Two of these shafts, joined by a web, form the rail of a slide that spans 165.1 mm between end blocks. Six hundred are needed a year. Datum: mid-length on the axis; X along it, −Y towards the web, Z up.

- Ball bushings run on the round, which must measure 19.025 to 19.037 mm. Two bushings 65.4 mm apart each press vertically with up to 2.75 kN. The nearest ball lines pass 4.3 mm above and below the middle of the +Y side.
- The web bears 8.55 mm from the axis, to ±0.005 mm.
- No. 8-32 × 1 3/4 in cap screws pass through from the +Y side at X −23, −5, 14 and 87. Others arrive through the web at X 23, 5, −14 and −87, reaching 10.6 mm in.
- Two 3/16 in dowels stand 5.4 mm out of the web at X ±78.
- A 1/4-20 screw enters from below at X ±94.075, reaching 10.2 mm in.
- The ends stop on shoulders 200 mm apart, in 19.08 mm seats.
- Rubber wipers pass over the whole length at assembly. Dusty workshops.

Balls need a hard track and the screws need soft metal to thread into, so I start from hardened shafting, hard only in its skin. Cutting that skin lets the bar move. The flat and holes therefore come first, the round is ground afterwards, and the flat is ground last.

Every thread begins 2 mm down, under a wider relief, so the tap cuts core and not skin. The screw heads sink into 7.1 mm bores, 5.2 mm deep. These reach 3.55 mm above and below the middle of the side, short of the ball lines at 4.3 mm. Along X, a 0.5 mm lead-in spares the wipers' lips as they are slid across.

The side holes lie near the neutral axis of vertical bending. With free ends the worst moment is 146 N m; over about 650 mm³ at a hole that gives 225 MPa. A slim taper at each end, 0.3 mm deep over 1 mm, leads into wipers, bushings and seats.

CAD program (build123d, mm):

```python
"""Shaft."""

from build123d import *

INCH = 25.4
LEAD_IN = 0.5  # on the holes in the round
MOUTH = 0.3  # on the dowel holes
QUARTER_D, QUARTER_PITCH = INCH / 4, INCH / 20  # 1/4-20 UNC
NO8_D, NO8_PITCH = 0.164 * INCH, INCH / 32  # No. 8-32 UNC
LENGTH = 8 * INCH
NOMINAL_D = 3 / 4 * INCH
SHAFT_D = NOMINAL_D - 0.02  # class L ball bushing shaft
SHAFT_SPACING = 1.5 * INCH
SHAFT_CHAMFER, SHAFT_CHAMFER_L = 0.3, 1  # lead-in for wipers, balls and seats
RAIL_RECESS = 1.6
RAIL_LENGTH = LENGTH - 2 * RAIL_RECESS
WEB_W = 21  # between a flat on each shaft
FLAT_Y = (SHAFT_SPACING - WEB_W) / 2
WEB_SCREW_X = (-23, -5, 14, 87)
WEB_HOLE_D, WEB_BORE_D, WEB_BORE_DEPTH = 4.4, 7.1, 5.2  # the counterbore lies between two ball paths
WEB_DOWEL_D = 3 / 16 * INCH
WEB_DOWEL_X = 78
WEB_DOWEL_SLIP_D = WEB_DOWEL_D + 0.02
WEB_DOWEL_ROOM, WEB_DOWEL_DRILL_D = 6.5, 4.6
SKIN_RELIEF, SHAFT_THREAD, SHAFT_DRILLED = 2, 12.2, 14.2  # threads begin under the hard skin
BLOCK_T = 3 / 4 * INCH
BLOCK_X = (LENGTH - BLOCK_T) / 2
RAIL_HOLE_D, RAIL_SCREW_OUT = 6.7, 2  # outward of the block's middle, clear of the web screw
RAIL_SCREW_X = BLOCK_X + RAIL_SCREW_OUT
DOWEL_DRILL_PAST = 1
WEB_HEADS = [(x, 0) for x in WEB_SCREW_X]
WEB_THREADS = [(-x, 0) for x in WEB_SCREW_X]
WEB_DOWELS = [(-WEB_DOWEL_X, 0), (WEB_DOWEL_X, 0)]
RAIL_THREADS = [(-RAIL_SCREW_X, 0), (RAIL_SCREW_X, 0)]


def tap_drill(d, pitch):
    return round(d - pitch, 1)


def half_section(*points):
    """An outline of (x, radius) points, to revolve about X."""
    with BuildSketch() as outline:
        Polygon(*points, align=None)
    return outline.sketch


half, radius = RAIL_LENGTH / 2, SHAFT_D / 2
side = [(half, 0), (half, radius - SHAFT_CHAMFER), (half - SHAFT_CHAMFER_L, radius)]
with BuildPart() as shaft:
    revolve(half_section(*side, *[(-x, r) for x, r in reversed(side)]).rotate(Axis.X, 180), Axis.X)
    split(bisect_by=Plane.XZ.offset(FLAT_Y), keep=Keep.BOTTOM)
    with Locations(Plane.XZ.offset(FLAT_Y)):
        with Locations(*WEB_THREADS):
            CounterBoreHole(NO8_D / 2, WEB_HOLE_D / 2, SKIN_RELIEF, SHAFT_THREAD)
            Hole(tap_drill(NO8_D, NO8_PITCH) / 2, SHAFT_DRILLED)
        with Locations(*WEB_DOWELS):
            CounterSinkHole(WEB_DOWEL_SLIP_D / 2, WEB_DOWEL_D / 2 + MOUTH, WEB_DOWEL_ROOM, 90)
            Hole(WEB_DOWEL_DRILL_D / 2, WEB_DOWEL_ROOM + DOWEL_DRILL_PAST)
    # The holes in the round have a lead-in for the wipers' lips, which cross them as the carriage is slid on
    with Locations(Pos(0, radius, 0) * Rot(-90, 0, 0)), Locations(*WEB_HEADS):
        CounterBoreHole(WEB_HOLE_D / 2, WEB_BORE_D / 2, WEB_BORE_DEPTH)
        CounterSinkHole(WEB_BORE_D / 2, WEB_BORE_D / 2 + LEAD_IN, WEB_BORE_DEPTH, 90)
    with Locations(Pos(0, 0, -radius) * Rot(180, 0, 0)), Locations(*RAIL_THREADS):
        CounterBoreHole(QUARTER_D / 2, RAIL_HOLE_D / 2, SKIN_RELIEF, SHAFT_THREAD)
        CounterSinkHole(RAIL_HOLE_D / 2, RAIL_HOLE_D / 2 + LEAD_IN, SKIN_RELIEF, 90)
        Hole(tap_drill(QUARTER_D, QUARTER_PITCH) / 2, SHAFT_DRILLED)

result = shaft.part
```
